- Left side of a tracked mower's lift-off shell; 300 a year. Rain, hosing, knocks.
- Datum: x from the mower's middle, y rearward, z from the ground.
- Frame wall: outer face x 301; M6 at (y −450, z 226), (−391, 208), (292, 264), each with a 2.5 mm spacer slid in between wall and shell once the shell is down. Track: inner edge x 315.
- Hood opening: edge x 244, in a plane rising 10.5° rearward from (−406, 385).
- Nose sheet: 70° to the ground, from that point down.
- Rear panel and cover: through (209, 499), (420, 450), (446, 428), (446, 303), (275, 195).
- Drive shaft at (175, 236); screw heads round it span 97 mm and reach x 309. The shell is lowered from above.
- Lamp pod: M6 at (−378, 322), (−378, 292), (−180, 322); 12 mm grommet at (−345, 308).
- 80 mm fan at (351, 358), screws 71.5 mm apart; 22 mm charge socket at (329, 430).
- Snap-in blanking plug for an 8 mm hole at (−440, 211).

Only 14 mm lies between the frame wall and the moving track. A 1.5 mm sheet with its outer face at x 305 leaves 2.5 mm to the wall and 10 mm to the track.

Side, sloping shoulder and top ledge are one piece of DC01, laser-cut and bent twice at 4 mm inner radius. There is no seam along the top to leak or to grind, and the two creases stiffen the long edge. The ledge runs in to the hood's opening and gives its seal a flat seat.

The screw heads round the drive shaft stand out past the sheet. I therefore cut an arch of 105 mm radius that breaks through the lower edge, where it is about 193 mm wide. The shell comes down over the 97 mm of heads with the drive in place.

Fan, charge socket, lamp pod and frame screws get plain holes, cut in the same flat blank. An ear with a slot hangs from the front of the lower edge.

The part in FreeCAD (millimetres):

```python
"""Left side. Takes the fan and the charge socket."""

import FreeCAD as App
import Part
from FreeCAD import Vector
from math import degrees, sin, tan

SIDES = (1, -1)
X = Vector(1, 0, 0)
CLEAR = {3: 3.4, 4: 4.5, 5: 5.5, 6: 6.6, 8: 9, 10: 11}  # ISO 273 clearance holes
SEAM = 0.2  # root gap of welded sheet seams
PANEL_HOLE = 22.3
DRIVE_Y = 175
DRIVE_Z = 236
SHELL_X, SKIN, CREASE_R = 305, 1.5, 4
NOSE_Y, NOSE_Z, NOSE_SLOPE, RIM_SLOPE, RIM_L = -406, 385, 70, 10.5, 626
RIM = App.Placement(Vector(0, NOSE_Y, NOSE_Z), App.Rotation(X, RIM_SLOPE))
NOSE = App.Placement(Vector(0, NOSE_Y, NOSE_Z), App.Rotation(X, NOSE_SLOPE))
SHOULDER_X, SHOULDER_DROP = (284, 300), 0.8  # the chamfer narrows toward the rear
OPENING_X = 244
OPENING_FROM = 40
NOSE_SIDE = 204
SILL_Z = 195
TAIL = [(420, 450), (446, 428), (446, 303)]
TAIL_FOOT_Y, ARCH_R = 275, 105
EAR = [(-376, SILL_Z), (-338, SILL_Z, 30), (-321, 160), (-321, 116), (-286, 116, 8), (-286, SILL_Z)]
EAR_SLOT = (-306, 148, 46, 12)
SHELL_SCREWS = [(-450, 226), (-391, 208), (292, 264)]  # the rear one lies behind the track
BLANK_AT = (-440, 211)
BLANK_HOLE = 8
FAN_AT = (351, 358)
FAN_W = 80
FAN_PITCH = 71.5
SOCKET_AT = (329, 430)
DESK_FROM = RIM.multVec(Vector(0, RIM_L, 0))
POD_SCREWS, POD_CABLE, GROMMET_D = [(-378, 322), (-378, 292), (-180, 322)], (-345, 308), 12


def panel(corners):
    """A flat face through corners (x, y, z), or (x, y, z, radius) where one is rounded."""
    corners = [tuple(c) for c in corners]
    points = [Vector(*c[:3]) for c in corners]
    edges, ends = [], []
    for i, (c, p) in enumerate(zip(corners, points)):
        if len(c) > 3:
            u = (points[i - 1] - p).normalize()
            v = (points[(i + 1) % len(points)] - p).normalize()
            half = u.getAngle(v) / 2
            first, last = p + u * (c[3] / tan(half)), p + v * (c[3] / tan(half))
            middle = p + (u + v).normalize() * (c[3] / sin(half) - c[3])
            edges.append([Part.Arc(first, middle, last).toShape()])
            ends.append((first, last))
        else:
            edges.append([])
            ends.append((p, p))
    outline = []
    for i in range(len(points)):
        outline += edges[i]
        outline.append(Part.LineSegment(ends[i][1], ends[(i + 1) % len(points)][0]).toShape())
    return Part.Face(Part.Wire(outline))


def setback(normal, other):
    """How far a bend reaches into the flats from their sharp corner."""
    return (CREASE_R + SKIN) * tan(normal.getAngle(other) / 2)


def inset(corner, toward, way, depth):
    """The point between corner and toward that is depth away from the line through corner along way."""
    side = toward - corner
    return corner + side * (depth / side.cross(way).Length)


def bend(corner, normal, other, limits):
    """The bend between two flats with these normals, along their sharp corner, from one limit to the other."""
    way = normal.cross(other).normalize()
    line = corner + normal.cross(way) * setback(normal, other)
    a, b = [line + way * (p - corner).dot(way) for p in limits]
    section = panel([a, b, b - normal * SKIN, a - normal * SKIN])
    return section.revolve(line - normal * (CREASE_R + SKIN), way, degrees(normal.getAngle(other)))


def pattern(size):
    """Centres of a screw pattern of two or four."""
    return sorted({(a * size[0] / 2, b * size[1] / 2) for a in SIDES for b in SIDES})


def rim(x, along, up=0):
    return RIM.multVec(Vector(x, along, up))


def meet(a, b, origin, normal):
    """Where the line through a and b passes a plane."""
    return a + (b - a) * ((origin - a).dot(normal) / (b - a).dot(normal))


def shoulder(along):
    """Upper and lower edge of the chamfer that runs along the left side."""
    x = SHOULDER_X[0] + (SHOULDER_X[1] - SHOULDER_X[0]) * along / RIM_L
    return rim(x, along), rim(SHELL_X, along, (x - SHELL_X) * SHOULDER_DROP)


def hole(at, radius):
    """Cutter for a round hole in the side wall."""
    return Part.makeCylinder(radius, 3 * SKIN, Vector(SHELL_X + SKIN, *at), Vector(-1, 0, 0))


def ear_slot():
    """Cutter for the upright slot in the ear."""
    y, z, length, width = EAR_SLOT
    x, r, h = SHELL_X + SKIN, width / 2, (length - width) / 2
    a, b = Vector(x, y + r, z - h), Vector(x, y + r, z + h)
    c, d = Vector(x, y - r, z + h), Vector(x, y - r, z - h)
    outline = Part.Wire([
        Part.LineSegment(a, b).toShape(),
        Part.Arc(b, Vector(x, y, z + h + r), c).toShape(),
        Part.LineSegment(c, d).toShape(),
        Part.Arc(d, Vector(x, y, z - h - r), a).toShape(),
    ])
    return Part.Face(outline).extrude(Vector(-3 * SKIN, 0, 0))


def shell_side():
    """Side wall, chamfered shoulder and ledge in one sheet, with what both sides share."""
    behind_nose, end = NOSE.multVec(Vector(0, 0, -SKIN)), RIM_L - 0.8
    nose_normal = NOSE.Rotation.multVec(Vector(0, 0, 1))
    upper, lower = [meet(a, b, behind_nose, nose_normal) for a, b in zip(shoulder(0), shoulder(RIM_L))]
    upper_end, lower_end = shoulder(end)
    chin = NOSE.multVec(Vector(SHELL_X, -NOSE_SIDE, -SKIN))
    peak = DESK_FROM + X * SHELL_X + (Vector(0, *TAIL[0]) - DESK_FROM).normalize() * 3
    down = (lower_end - lower).cross(X).normalize()
    lower_edge = [*EAR, (TAIL_FOOT_Y, SILL_Z), (*TAIL[2], 8), TAIL[1], TAIL[0]]

    slope_normal = (lower_end - lower).cross(upper - lower).normalize()
    rim_normal = RIM.Rotation.multVec(Vector(0, 0, 1))
    low_way, high_way = (lower_end - lower).normalize(), (upper_end - upper).normalize()
    low, high = setback(X, slope_normal), setback(slope_normal, rim_normal)

    wall = [
        chin, *[(SHELL_X, *p) for p in lower_edge], peak, peak + down * 10, lower_end + down * 6.5,
        lower_end + down * low, inset(lower, chin, low_way, low),
    ]
    slope = [
        inset(lower, upper, low_way, low), inset(lower_end, upper_end, low_way, low),
        inset(upper_end, lower_end, high_way, high), inset(upper, lower, high_way, high),
    ]
    inner_end, inner = rim(OPENING_X, end), rim(OPENING_X, OPENING_FROM + 2 * SEAM)
    ledge = [inset(upper, inner, high_way, high), inset(upper_end, inner_end, high_way, high), inner_end, inner]

    side = panel(wall).extrude(X * -SKIN).fuse([
        bend(lower_end, X, slope_normal, (lower_end, slope[0])),
        panel(slope).extrude(slope_normal * -SKIN),
        bend(upper_end, slope_normal, rim_normal, (ledge[1], ledge[0])),
        panel(ledge).extrude(rim_normal * -SKIN),
    ]).removeSplitter()

    cutters = [hole((DRIVE_Y, DRIVE_Z), ARCH_R)]
    cutters += [hole(at, CLEAR[6] / 2) for at in SHELL_SCREWS + POD_SCREWS]
    cutters += [hole(POD_CABLE, GROMMET_D / 2), hole(BLANK_AT, BLANK_HOLE / 2), ear_slot()]
    return side.cut(cutters)


side = shell_side()
cutters = [hole(SOCKET_AT, PANEL_HOLE / 2), hole(FAN_AT, FAN_W / 2 - 3)]
for y, z in pattern((FAN_PITCH, FAN_PITCH)):
    cutters.append(hole((FAN_AT[0] + y, FAN_AT[1] + z), CLEAR[4] / 2))

result = side.cut(cutters).removeSplitter()
Part.show(result)
```
